Two of these adjust the pivots of a meter's moving coil, one at each end of the axis: 100,000 a year.

- Each holds a sapphire V jewel, 1 mm across and 0.8 long, flush with its inner end and true to the axis.
- It is turned by hand to set an end play of 0.06 mm to about 0.01, then locked by a nut.
- It runs in a tapped hole of 2 mm nominal size. The pitch is open, and its neighbours will be tapped to suit.
- Measured from the inner end, the nut's outer face lies at 4.7 mm at one bearing and 4.35 at the other. The cover's wall is at 5.5.
- A magnet is close by, so nothing magnetic.
- The load is the weight of a coil of about half a gram.

Setting 0.01 mm by hand calls for a fine thread. At 0.25 mm pitch that is a turn of 14 degrees, which a fitter can feel, so the screw is M2 x 0.25.

Brass is non-magnetic and rolls cleanly. The blank is headed with 0.2 mm chamfers, slotted and thread-rolled while still solid. The jewel's seat is drilled last: rolling would squeeze a hollow end, and drilling afterwards puts the seat true to the thread.

The seat is 1.05 mm across and 0.8 deep to its drill point, with a mouth opened to 1.25 so that the jewel starts easily. The jewel is glued in.

At 5 mm long, the screw stands 0.3 and 0.65 mm out of the two nuts, and stays 0.5 clear of the cover. Its slot is 0.4 wide and 0.6 deep.

CAD program (FreeCAD, mm):

```python
"""Bearing screw."""

import FreeCAD as App
import Part
from FreeCAD import Vector

SCREW_D = 2
SCREW_L = 5
SCREW_CHAMFER = 0.2
SLOT_W = 0.4
SLOT_DEPTH = 0.6
JEWEL_L = 0.8
JEWEL_SEAT, SEAT_MOUTH, SEAT_POINT = 1.05, 1.25, 0.3

mouth_h = (SEAT_MOUTH - JEWEL_SEAT) / 2
mouth = Part.makeCone(SEAT_MOUTH / 2, JEWEL_SEAT / 2, mouth_h)
bore = Part.makeCylinder(JEWEL_SEAT / 2, JEWEL_L - mouth_h, Vector(0, 0, mouth_h))
point = Part.makeCone(JEWEL_SEAT / 2, 0, SEAT_POINT, Vector(0, 0, JEWEL_L))
seat = mouth.fuse([bore, point])

slot = Part.makeBox(
    2 * SCREW_D, SLOT_W, SLOT_DEPTH,
    Vector(-SCREW_D, -SLOT_W / 2, SCREW_L - SLOT_DEPTH),
)

screw = Part.makeCylinder(SCREW_D / 2, SCREW_L)
rims = [e for e in screw.Edges if isinstance(e.Curve, Part.Circle)]
screw = screw.makeChamfer(SCREW_CHAMFER, rims)
screw = screw.cut(seat).cut(slot)

result = screw
Part.show(result)
```
